Dust from the hoses of a laboratory air pump must not reach its valves, so a filter stands across each of the two air chambers in the head; that makes 20,000 a year. With x and y from the head's centre and heights from its underside, a flat wall lies at y = -16.5 mm and ends at x = 20 mm, and 25 L/min passes between there and the round outer wall of 46.5 mm radius. On the valve side stand a 3.6 mm post at (26, -4.7) and, in one of the chambers, a reed that reaches y = -2 mm. A slanting wall along y = x - 3.5 mm closes the chamber's other end. The floor is 11 mm high out to 30 mm radius, falls to 6.5 mm at 36 mm radius and stays level beyond; a flat gasket closes the top at 24.5 mm. A technician lifts the filter out to wash it.

Air must go through the filter and not round it, so the pad is open-cell foam that fits closely between the walls. It is cut from 10 mm sheet on a steel-rule die, cheap for a flat outline at 20,000 a year. The 10 mm fills the space between flat wall and post, which keeps the pad about 4 mm away from the reed.

The pad is 46.5 mm long, though the opening takes only about 23 mm of that. The rest lies along the flat wall until its end wedges against the slanting one, so the pad cannot slide and uncover the opening. Its top stands 0.3 mm proud, and the gasket presses it down.

A rule die cuts square to the sheet, while the floor falls away in a cone. The lower edge therefore follows the floor at mid-thickness, and the valve side is squeezed by up to about 1 mm. Some 380 mm² stays open to the flow, so the air moves at only 417 cm³/s / 3.8 cm² = 1.1 m/s.

CAD program (build123d, mm):

```python
"""Large filter, drawn lying flat: x is the head's x, y the height from the head's underside, and z runs from the valve side to the flat wall."""

from build123d import *

LAND = 24.5
FLOOR = 11
FLOOR_FALL = [(30, FLOOR), (36, 6.5)]  # radius and height where the floor's fall starts and ends
LARGE_FILTER = [(-3.2, FLOOR), (28, FLOOR), (34, FLOOR_FALL[1][1]), (43.3, FLOOR_FALL[1][1]), (43.3, LAND + 0.3), (-3.2, LAND + 0.3)], 10  # outline, thickness


def foam_pad(outline, thick):
    with BuildPart() as pad:
        with BuildSketch():
            Polygon(*outline, align=None)
        extrude(amount=thick)
    return pad.part


result = foam_pad(*LARGE_FILTER)
```
